Under the clear lid of a pool robot, a second piece must lead the pump's water to two outlets and also shut the filter basket below.

Datum: front axle, on the floor; x rear, z up.
- Lid: inner face 2.8 under a top at z = 308 (x = 120), 315 (176), 321 (240 to 288), 312 (322), 296 (362), less y²/1500. Its rear wall, 2.8 thick, has its outside at x = 362 - 0.18 (z - 216) - y²/1900; its sides' inner faces stand at y = ±140. Four bosses end at z = 292, at (178, ±82) and (305, ±22), for 3.5 mm screws from below.
- Water arrives at x = 131 through a mouth within y = ±48. Outlets: x = 300 to 338, y = ±42 to ±124; their grilles hang 7 mm into the lid.
- Basket: a soft seal round x = 142 to 284, y = ±126 needs a flat face at z = 264.
- Behind x = 297 a fixed deck lies at z = 259.2. Hinges take x over 320 within y = ±33; their 4 mm pins slide in from the sides, along x = 349.5, z = 263.7.
- Pressure in the channels: 7 kPa. The owner should see through it.
- 40,000 a year.

To see into the basket, the duct must be as clear as the lid, so it is PC, injection moulded. The lid serves as the channels' roof; this piece is only floor and walls, which draws from a plain mould.

- The floor is 2.5 mm thick, with its underside at z = 264 for the seal.
- Two outer walls start at y = ±51, just outside the mouth, and widen to ±127 before the outlets. A wedge in the middle, with its rounded nose at about x = 224, splits the flow without a blunt face.
- The walls, 2.8 mm thick at the foot and about 1.8 at the top, follow the lid's curve 0.15 mm below it, so little water escapes there.
- At the rear the lid's own wall closes the channels. If the floor and the wedge ended in front of the hinge pins' way, they would stop up to 3 mm short of that wall beside the hinges and leave about 200 mm2 open, against 110 along the tops of all the walls. The pins need that room only up to z = 265.7 to slide in, so from z = 266 up both run on to 0.3 mm from the lid's wall, the floor as a 2 mm thick lip rooted on its top. That leaves about 90 mm2 along the whole rear.
- 7 kPa on about 0.03 m2 pushes the floor down with 210 N, or 53 N a screw on average. Four hollow posts carry the screws up to the lid's bosses.
- A rib under the floor at x = 312 ends 0.5 mm above the deck and shuts that gap.
- The floor is cut out round the hinges. The grilles hang between the walls, at least 3 mm clear of them.

The model, in CadQuery:

```python
"""Lid duct. Shuts the basket, and with the lid forms the two channels from the manifold to the louvres."""

import math
import cadquery as cq

SLOPE = math.tan(math.radians(0.75))  # usual draft
THIN_CORNER_R = 1.2
HINGE_X = 349.5
HINGE_PIN_L = 25
KNUCKLE_Y = 20.5
TAIL_L = 20
DECK_Z = 259.2
CANOPY = [(-10, 276), (5, 283), (30, 293), (67, 301), (120, 308), (176, 315), (240, 321), (288, 321), (322, 312), (362, 296)]
CROWN = 1500
LOUVRE = [(300, 62, 4), (338, 42, 3), (333, 124, 4), (300, 124, 4)]
DUCT_Z, DUCT_TO, DUCT_WELL_Z, DUCT_SCREWS = 264, 346.5, 292, [(178, 82), (178, -82), (305, 22), (305, -22)]
MOUTH_X = 131
MANIFOLD_Y = 48
S35 = (3.5, 2.8, 4, 7.5)


def outline(points, grow=0.0):
    """A closed line of straights in XY through (x, y) or (x, y, corner radius), moved outward by grow."""
    spots = [cq.Vector(p[0], p[1], 0) for p in points]
    hand = math.copysign(1, sum(a.cross(b).z for a, b in zip(spots, spots[1:] + spots[:1])))
    corners = []
    for k, p in enumerate(points):
        a, b = (spots[k] - spots[k - 1]).normalized(), (spots[(k + 1) % len(spots)] - spots[k]).normalized()
        turn = math.atan2(a.cross(b).z, a.dot(b))
        out = cq.Vector(a.y + b.y, -a.x - b.x, 0).normalized() * hand
        tip, convex = spots[k] + out * (grow / math.cos(turn / 2)), math.copysign(1, turn * hand)
        r = max(p[2] + grow * convex, 0.3) if len(p) > 2 and p[2] else 0
        back = r * math.tan(abs(turn) / 2)
        corners.append((tip - a * back, tip - out * (convex * r * (1 / math.cos(turn / 2) - 1)), tip + b * back, r))
    edges = []
    for (start, middle, end, r), following in zip(corners, corners[1:] + corners[:1]):
        if r:
            edges.append(cq.Edge.makeThreePointArc(start, middle, end))
        edges.append(cq.Edge.makeLine(end, following[0]))
    return cq.Wire.assembleEdges(edges)


def oblong(x0, x1, y0, y1):
    return [(x0, y0), (x1, y0), (x1, y1), (x0, y1)]


def both_sides(points):
    """An outline that is symmetric about y = 0, from its half on +y."""
    return [*points, *((p[0], -p[1], *p[2:]) for p in points[::-1] if p[1])]


def drafted(points, root, tip, slope=SLOPE, grow=0.0):
    """An outline drawn from root to tip along z; it shrinks on the way by slope."""
    wires = [outline(points, grow - slope * abs(z - root)).moved(cq.Location(cq.Vector(0, 0, z))) for z in (root, tip)]
    return cq.Workplane(obj=cq.Solid.makeLoft(wires, True))


def posts(d, start, end):
    """Round bosses or holes at the screws, d across at start; they grow down to end by SLOPE."""
    length = start - end
    cone = cq.Solid.makeCone(d / 2, d / 2 + SLOPE * length, length, cq.Vector(0, 0, start), cq.Vector(0, 0, -1))
    return cq.Workplane("XY").pushPoints(DUCT_SCREWS).eachpoint(lambda loc: cone.moved(loc))


def rear_x(y, z):
    return 362 - 0.18 * (z - 216) - y * y / 1900


def height(rows, x, column=1):
    """The height at x of a line of straights through rows."""
    a, b = next(((a, b) for a, b in zip(rows, rows[1:]) if x <= b[0]), rows[-2:])
    return a[column] + (b[column] - a[column]) * (x - a[0]) / (b[0] - a[0])


def before_rear(inset):
    """What lies in front of the curved rear."""
    wires = []
    for z in (40, 345):
        end, pole = rear_x(240, z) - inset, 2 * rear_x(0, z) - rear_x(240, z) - inset
        wires.append(
            cq.Workplane("XY", origin=(0, 0, z))
            .moveTo(end, -240)
            .bezier([(pole, 0), (end, 240)], includeCurrent=True)
            .lineTo(30, 240)
            .lineTo(30, -240)
            .close()
            .val()
        )
    return cq.Workplane(obj=cq.Solid.makeLoft(wires, True))


def canopy(t):
    """What the crowned top (t = 0) or its underside encloses."""
    line = [(x, z - t * math.hypot(1, (height(CANOPY, x + 8) - height(CANOPY, x - 8)) / 16)) for x, z in CANOPY]
    steps = [b[0] - a[0] for a, b in zip(line, line[1:])]
    chords = [(b[1] - a[1]) / step for a, b, step in zip(line, line[1:], steps)]
    ways = [(a * t1 + b * s1) / (s1 + t1) for a, b, s1, t1 in zip(chords, chords[1:], steps, steps[1:])]
    ways = [chords[0] * 2 - ways[0], *ways, chords[-1] * 2 - ways[-1]]

    profile = cq.Workplane("XZ").moveTo(*line[0])
    for a, b, u, v, step in zip(line, line[1:], ways, ways[1:], steps):
        profile = profile.bezier(
            [(a[0] + step / 3, a[1] + u * step / 3), (b[0] - step / 3, b[1] - v * step / 3), b],
            includeCurrent=True,
        )
    section = profile.lineTo(line[-1][0], 235).lineTo(line[0][0], 235).close().val()

    # the same profile all the way across, sinking to the sides with the crown
    sections = [section.moved(cq.Location(cq.Vector(0, y, -y * y / CROWN))) for y in range(-160, 161, 10)]
    return cq.Workplane(obj=cq.Solid.makeLoft(sections))


floor, top, hinges = DUCT_Z + 2.5, 330, KNUCKLE_Y + HINGE_PIN_L / 2 + 0.4
channel = both_sides([(MOUTH_X - 10, MANIFOLD_Y + 2), (205, MANIFOLD_Y + 8, 50), (290, 127, 30), (380, 129)])
wedge = both_sides([(215, 0, 6), (300, 36, 30), (380, 37)])
walls = [
    drafted(channel, floor - 1, top, 0.01, 2.8).cut(drafted(channel, floor - 2, top + 1, -0.01, -0.01)),
    drafted(wedge, floor - 1, top, 0.01).cut(drafted(wedge, floor - 2, top + 1, -0.01, -2.8)),
]
wall_ends = (
    cq.Workplane("XZ")
    .polyline([(MOUTH_X + 0.22, 250), (MOUTH_X + 1.02, 340), (DUCT_TO - 1.5, 340), (DUCT_TO, 250)])
    .close()
    .extrude(140, both=True)
)

duct = drafted(both_sides([(MOUTH_X + 0.25, 134, 6), (298, 134), (304, 139.5), (DUCT_TO + 0.5, 139.5)]), DUCT_Z, floor, 0)
duct = duct.union(drafted(oblong(312, 314.2, -139.2, 139.2), DUCT_Z + 1, DECK_Z + 0.5))  # shuts the gap over the deck
for wall in walls:
    duct = duct.union(wall.intersect(wall_ends))
duct = duct.union(posts(12.6, DUCT_WELL_Z, floor - 1))

# feet of the walls and posts, then of the rib under the floor
duct = duct.edges(cq.selectors.BoxSelector((135, -133, floor - 0.1), (346, 133, floor + 0.1))).fillet(THIN_CORNER_R)
duct = duct.edges(cq.selectors.BoxSelector((311, -1, DUCT_Z - 0.1), (315, 1, DUCT_Z + 0.1))).fillet(THIN_CORNER_R)

# floor and wedge run on to the lid's wall, over the way of the hinge pins
lip = (
    cq.Workplane("XZ", origin=(0, 80, 0))
    .polyline([(DUCT_TO - 3.5, floor - 0.5), (DUCT_TO - 1, floor + 1.5), (355, floor + 1.5), (355, floor - 0.5)])
    .close()
    .extrude(80 - 34)
    .union(drafted(oblong(DUCT_TO - 2.5, 355, 34.1, 36.3), floor + 0.5, 290))
)
duct = duct.union(lip).union(lip.mirror("XZ"))

# screw wells
duct = duct.cut(posts(8, DUCT_WELL_Z - 2.5, DUCT_Z - 1))
duct = duct.cut(
    cq.Workplane("XY", origin=(0, 0, DUCT_Z))
    .pushPoints(DUCT_SCREWS)
    .circle(S35[2] / 2)
    .extrude(DUCT_WELL_Z + 1 - DUCT_Z)
)

# fit under the lid
duct = duct.intersect(canopy(2.95), clean=False).intersect(before_rear(3.1), clean=False)

# room for the louvres and the hinges
louvre = drafted(LOUVRE, 280, 335, 0, 1.2).cut(canopy(7.6), clean=False)
hinge_room = cq.Workplane("XY", origin=(HINGE_X - TAIL_L - 9.5, -hinges, DUCT_Z - 1)).box(
    360 - (HINGE_X - TAIL_L - 9.5), 2 * hinges, floor + 1 - (DUCT_Z - 1), centered=False
)
duct = duct.cut(louvre, clean=False).cut(louvre.mirror("XZ"), clean=False).cut(hinge_room, clean=False)

result = duct
```
